This floor closes the battery bay of an outdoor electric carrier, two a year, inside four rails 1,080 mm apart with slots 20 mm above its underside. From the centre (x across, y backward), it rests on 80 mm wide steel members at y -280 and 130, which bear four 25.5 kg batteries held by M8 rods at x ±376. It takes M20 glands at (±465, -130), (±490, -165), (±512, -205), M12 glands at (±478, -78), (±512, -108), (±470, -212), M6 rubber mounts at x -430, -60, 430 and y 270, 440, at least 22 cm² of air inlet, and M4-threaded units: controllers (±330, -75), pattern ±85 x ±50; contactors (0, -38), (150, -38), ±30 x ±20; and, spaced along x, fuses (130, -150) ±50, (165, -85) ±30, (50, -112) ±30, resistor (0, 8) ±25, bus bar (-140, -20) ±50.

With this many holes and only two floors a year, a laser-cut sheet is the cheapest way. I use 3 mm 5052-H32, which folds to an inner radius of one thickness and stands up to wet without a coating.

All four edges are folded up to 36 mm. The rims stiffen the sheet and take the 6.6 mm holes, 20 mm up, for screws into the rails' slots. Outside it measures 1,078 mm both ways, which leaves 1 mm of play on each side; the screws draw the rims out to the rails. Across two folds this far apart the size can stray by about 1 mm: with only 0.3 mm of play on each side, the floor could come out 0.4 mm too wide and jam between the rails. The rims stop short of the corners, which leaves room to fold them.

The batteries' weight goes straight down into the steel members, so the sheet need not span under it.

Air enters by sixteen slots of 50 x 6 mm, eight near the front edge and eight near the rear. Each has 2.9 cm², 46 cm² in all, twice what is asked. Units are screwed from below through 4.5 mm holes.

The part in build123d (millimetres):

```python
"""Floor."""

from collections import namedtuple
from build123d import *

P = 40
CLEAR = {3: 3.4, 4: 4.5, 5: 5.5, 6: 6.6, 8: 9, 10: 11, 12: 13}
BODY = 1160
INSIDE = BODY / 2 - P
CROSS_Y = (-280, 130)
IMU_AT, CAMERA_HUB_AT, CHARGER_AT = (-372, 110), (-58, 100), (-309, 108)
DISPLAY_AT = (362, 375)
FLOOR_T, FLOOR_RIM, FLOOR_FIX, FLOOR_PLAY = 3, 36, 480, 1  # play on each side, since the size across two folds strays by about 1
HOLD_X = 376
PANEL_AT = (0, 355)
BUFFERS = [(x, PANEL_AT[1] + y) for x in (-430, -60, 430) for y in (-85, 85)]  # the M6 rubber mounts
GLANDS = {20: [(465, -130), (490, -165), (512, -205)], 12: [(478, -78), (512, -108), (470, -212)]}  # motor phases; brake, release switch and encoder
AIR_SLOT, AIR_SLOTS, AIR_SLOT_PITCH, AIR_SLOT_Y = (50, 6), 8, 20, 490  # a row at each end of the floor
VENTS = [(-380, -380), (400, 140)]
PRECHARGE_AT = (0, 8)
Unit = namedtuple("Unit", "size fix on places")
UNITS = {
    "Motor controller": Unit((200, 130, 62), (85, 50), "floor", [(-330, -75), (330, -75)]),
    "Main fuse": Unit((120, 40, 40), (50, 0), "floor", [(130, -150)]),
    "Branch fuse": Unit((80, 26, 30), (30, 0), "floor", [(165, -85), (50, -112)]),
    "Contactor": Unit((80, 60, 75), (30, 20), "floor", [(150, -38), (0, -38)]),
    "Precharge resistor": Unit((70, 28, 16), (25, 0), "floor", [PRECHARGE_AT]),
    "Return bar": Unit((120, 30, 30), (50, 0), "floor", [(-140, -20)]),
    "Computer": Unit((230, 170, 70), (100, 70), "panel", [(80, PANEL_AT[1])]),
    "Network switch": Unit((240, 210, 26), (100, 85), "shelf", [(-325, -160)]),
    "Scanner box": Unit((200, 130, 94), (85, 50), "shelf", [(-130, 415)]),
    "Satellite receiver": Unit((130, 80, 42), (50, 25), "shelf", [(-105, 290)]),
    "Shelf handle": Unit((14, 52, 12), (0, 26), "shelf", [(-520, 30)]),
    "Roof vent": Unit((104, 104, 14), (42, 42), "shelf", VENTS),
    "Display": Unit((60, 60, 14), (20, 0), "desk", [DISPLAY_AT]),
    "Inertial unit": Unit((70, 58, 22), (22, 18), "foot", [IMU_AT]),
    "Camera hub": Unit((44, 70, 22), (14, 26), "foot", [CAMERA_HUB_AT]),
    "Battery charger": Unit((50, 56, 130), (15, 12), "foot", [CHARGER_AT]),
}
CUT = Mode.SUBTRACT


def pegs(d, z0, z1, points=((0, 0),), plane=Plane.XY, mode=Mode.ADD):
    with BuildSketch(plane.offset(z0)) as circles:
        with Locations(*points):
            Circle(d / 2)
    extrude(circles.sketch, amount=z1 - z0, dir=plane.z_dir, mode=mode)


def holes(d, z0, z1, points=((0, 0),), plane=Plane.XY):
    pegs(d, z0, z1, points, plane, CUT)


def corners(x, y, centre=(0, 0)):
    return sorted({(centre[0] + i * x, centre[1] + j * y) for i in (-1, 1) for j in (-1, 1)})


def folded(points, thickness, z0, z1, plane=Plane.XY, r=None):
    """A bent strip: points are the corners of its middle line; each bend's inner radius is r, or else one thickness."""
    with BuildSketch(plane.offset(z0)) as band:
        with BuildLine():
            FilletPolyline(*points, radius=(r or thickness) + thickness / 2)
        trace(line_width=thickness)
    extrude(band.sketch, amount=z1 - z0, dir=plane.z_dir)


BOTH = (-1, 1)


def unit_screws(on):
    return [point for unit in UNITS.values() if unit.on == on for at in unit.places for point in corners(*unit.fix, at)]


side, reach = INSIDE - FLOOR_PLAY - FLOOR_T / 2, INSIDE - 3 * FLOOR_T
with BuildPart() as floor:
    for plane in (Plane.XZ, Plane.YZ):
        folded([(-side, FLOOR_RIM), (-side, FLOOR_T / 2), (side, FLOOR_T / 2), (side, FLOOR_RIM)], FLOOR_T, -reach, reach, plane)
    for plane in (Plane.XZ, Plane.YZ):
        holes(CLEAR[6], -BODY, BODY, corners(FLOOR_FIX, 0, (0, P / 2)), plane)
    holes(CLEAR[4], 0, FLOOR_T, unit_screws("floor"))
    holes(CLEAR[6], 0, FLOOR_T, BUFFERS)
    holes(CLEAR[8], 0, FLOOR_T, [(s * HOLD_X, y) for s in BOTH for y in CROSS_Y])
    for d, points in GLANDS.items():
        holes(d + 0.5, 0, FLOOR_T, [(s * u, y) for s in BOTH for u, y in points])
    with BuildSketch():
        with GridLocations(AIR_SLOT_PITCH, 2 * AIR_SLOT_Y, AIR_SLOTS, 2):
            SlotOverall(*AIR_SLOT, rotation=90)
    extrude(amount=FLOOR_T, mode=CUT)

result = floor.part
```
